Behind the plastic skirt of an automatic cart, this part ties the frame together on the left and carries the skirt. Datum: the floor under the drive axle; y along the cart, z up, in mm.

- Two frame rails end against its inner face, each 80 wide at y ±590, with M8 threads at y ±570 and ±610, z 154.
- Two legs, 40 wide, stand behind it at y ±140, with M6 slot nuts at z 125 and 230.
- The skirt lies flat on the outer face. It is held by M8 screws at y ±570 and ±610, z 57, 154 and 251, and at y ±280, z 251. Those at z 154 go on into the rails.
- It stays behind the skirt, which covers z 32 to 270, except for a notch at y 305 to 540, from z 216 up.
- Pushing the loaded cart up a slope by hand takes about 160 N, on the skirt.
- The cart is overweight, so grams count.
- Sixty are made a year.

Ten of the fourteen skirt screws end in this plate, where nobody can hold a nut. It is therefore 9.5 mm 6061-T6 aluminium, tapped M8 with more than seven turns of thread. The four holes at z 154 are 9 mm, because their screws go on into the rails.

The outline is a plain rectangle, 1,260 x 230 mm, from z 40 to 270, so it spans both rails and stays behind the skirt. As a full plate it would weigh 7.5 kg. Three windows, 148 mm high, take out about 3.6 kg. Metal remains where something bolts on: 62 mm wide strips at the legs and 90 mm at the rails.

The skirt lies flat on the outer face, so the M6 screws into the legs are countersunk. Four M6 threads near the upper edge are spare fixings.

The outline, windows and holes are laser-cut; drilling, tapping and countersinking follow, then powder coating.

The model, in CadQuery:

```python
"""Left side plate, drawn lying on its inner face: x runs against the cart's y, and y is the height over the floor."""

import cadquery as cq

PLATE_6 = 6.35
PLATE_10 = 9.53
CLEAR = {3: 3.4, 4: 4.5, 5: 5.5, 6: 6.6, 8: 9, 10: 11}
CELL, HALF = 40, 20
CASTER_HIGH = 128
END_Y = 590
AXLE_RAIL_Y = 140
FRAME_LOW = CASTER_HIGH + PLATE_6
FRAME_MID = FRAME_LOW + HALF
END_OUT = END_Y + CELL
SKIRT_TOP = 270
SKIRT_ROWS = [FRAME_MID + k * 97 for k in (-1, 0, 1)]
SKIRT_MID_Y = 280
NOTCH_HOLES = [(y, z) for y in (373, 455) for z in (229, 261)]
SIDE_PLATE_LOW, SIDE_SCREW_Z = 40, (125, 230)
SIDE_WINDOW, SIDE_WINDOWS_Y, SIDE_WINDOW_Z, WHEEL_WINDOW = (370, 148), 355, 134, 216

SKIRT_SCREWS = [(s * END_Y + y, z) for s in (-1, 1) for y in (-HALF, HALF) for z in SKIRT_ROWS] + [(s * SKIRT_MID_Y, SKIRT_ROWS[2]) for s in (-1, 1)]
SIDE_SCREWS = [(s * AXLE_RAIL_Y, z) for s in (-1, 1) for z in SIDE_SCREW_Z]

windows = (
    cq.Workplane("XY")
    .pushPoints([(s * SIDE_WINDOWS_Y, SIDE_WINDOW_Z) for s in (-1, 1)])
    .rect(*SIDE_WINDOW)
    .extrude(PLATE_10)
    .pushPoints([(0, SIDE_WINDOW_Z)])
    .rect(WHEEL_WINDOW, SIDE_WINDOW[1])
    .extrude(PLATE_10)
    .edges("|Z")
    .fillet(20)
)

plate = (
    cq.Workplane("XY")
    .center(0, (SIDE_PLATE_LOW + SKIRT_TOP) / 2)
    .rect(2 * END_OUT, SKIRT_TOP - SIDE_PLATE_LOW)
    .extrude(PLATE_10)
    .edges("|Z")
    .fillet(3)
    .cut(windows)
)

# The four M6 behind the skirt's notch are spare fixings.
result = (
    plate.faces(">Z")
    .workplane(origin=(0, 0, PLATE_10))
    .pushPoints([p for p in SKIRT_SCREWS if p[1] == FRAME_MID])
    .hole(CLEAR[8])
    .pushPoints([p for p in SKIRT_SCREWS if p[1] != FRAME_MID])
    .hole(8)
    .pushPoints([(-y, z) for y, z in NOTCH_HOLES])
    .hole(6)
    .pushPoints(SIDE_SCREWS)
    .cskHole(CLEAR[6], 2.24 * 6, 90)
)
```
